Two long steel rollers press boards flat on a router table. Each end of a roller turns in a block that rides up and down on an upright post. Design that block. Origin: roller axis and post axis cross here; x points away from the roller.

- Bearing: self-aligning, 15 x 35 x 14 mm, centred on x = 0. Its inner ring is fixed to the shaft; leave 1.5 mm for the roller's length to vary.
- A lip seal, 25 x 35 x 7 mm, closes the side toward the roller.
- Post: 25 mm diameter, top end 41.5 mm below the roller axis, with an M10 thread in it.
- An M6 grease cup must be reachable from above.
- The column stands 40 mm behind the roller axis, and a rib 40 mm out from the post.
- The two cylinders lift with up to 1,250 N a roller, half at each end.
- Fine wood dust. 160 a year.

Dust decides the layout: one blind bore, open only toward the roller and closed there by the seal. Loads are small, 625 N an end, so 6061-T6 is strong enough and quick to mill from sawn bar.

The bore is 35.02 mm, 35.5 deep from the face at x = -27. Its floor lies 1.5 mm behind the bearing, and the outer ring can slide, so neither length errors nor heat can jam the roller. A 29 mm recess, 2 mm deeper, clears the shaft's end.

The body is 42 x 45 x 65 mm. That leaves 5 mm of wall beside the bore and 6 above it, and keeps clear of column and rib.

Its underside rests on the post's top. An M10 thread, 15.5 mm deep, takes a stud from the post, and 4 mm of metal remains between the drilled core and the bore, so no grease escapes.

The M6 grease hole enters at x = -14, between seal and bearing, where the grease is needed.

The model, in OpenSCAD:

```openscad
// Roller block.

$fn = 96;
eps = 0.01;

PITCH = 1.5;  // M10
LEAD_IN = 0.5;
SLIP = 0.02;
BED_TOP = 715;
SKIM = 1;  // off the fitted panels, by the machine's own spindle
PANEL_T = 25 - SKIM;
TABLE_TOP = BED_TOP + PANEL_T;
GUIDE_TOP = 40;
RAIL_Z = 635;
B2202 = [15, 30, 35, 14];
FOOT_Z = RAIL_Z + GUIDE_TOP;
SADDLE_T = 20;
FACED_OFF = 1;  // from both ends of the welded column, and from the pads of the welded beam
BASE_T = 20 - FACED_OFF;
ROLLER_D = 62;
ROLLER_Z = TABLE_TOP + ROLLER_D / 2 + 0.5;
BEARING_FLOAT = 1.5;
POST_STUD = [13, 17];
COLLAR_H = 15;
COLLAR_Z = SADDLE_T + BASE_T;
POST_TOP = COLLAR_Z + COLLAR_H;

// from the middle of the bearing
ROLLER_BLOCK_XS = [-27, 15];
ROLLER_BLOCK_W = 45;
ROLLER_BLOCK_ZS = [FOOT_Z + POST_TOP - ROLLER_Z, 23.5];
GREASE_X = -14;

SEAT_2202_D = B2202[2] + SLIP;
SEAT_2202_DEPTH = B2202[3] / 2 + BEARING_FLOAT - ROLLER_BLOCK_XS[0];

module block(xs, ys, zs) {
    translate([xs[0], ys[0], zs[0]])
        cube([xs[1] - xs[0], ys[1] - ys[0], zs[1] - zs[0]]);
}

function about(size, middle = 0) = [middle - size / 2, middle + size / 2];

// Down from the origin.
module drill(d, depth) {
    translate([0, 0, -depth])
        cylinder(h = depth + eps, d = d);
}

// A blind thread; its core hole runs three pitches deeper.
module tap(m, pitch, depth) {
    drill(m - pitch, depth + 3 * pitch);
    drill(m, depth);
}

// A bored seat with its lead-in.
module seat(d, depth) {
    drill(d, depth);
    translate([0, 0, -LEAD_IN - eps])
        cylinder(h = LEAD_IN + 2 * eps, r1 = d / 2 - eps, r2 = d / 2 + LEAD_IN + eps);
}

difference() {
    block(ROLLER_BLOCK_XS, about(ROLLER_BLOCK_W), ROLLER_BLOCK_ZS);

    translate([ROLLER_BLOCK_XS[0], 0, 0])
        rotate([0, -90, 0]) {
            seat(SEAT_2202_D, SEAT_2202_DEPTH);
            drill(29, SEAT_2202_DEPTH + 2);
        }

    translate([0, 0, ROLLER_BLOCK_ZS[0]])
        rotate([180, 0, 0])
            tap(10, PITCH, POST_STUD[0] + 2.5);

    translate([GREASE_X, 0, ROLLER_BLOCK_ZS[1]])
        drill(6, ROLLER_BLOCK_ZS[1]);
}
```
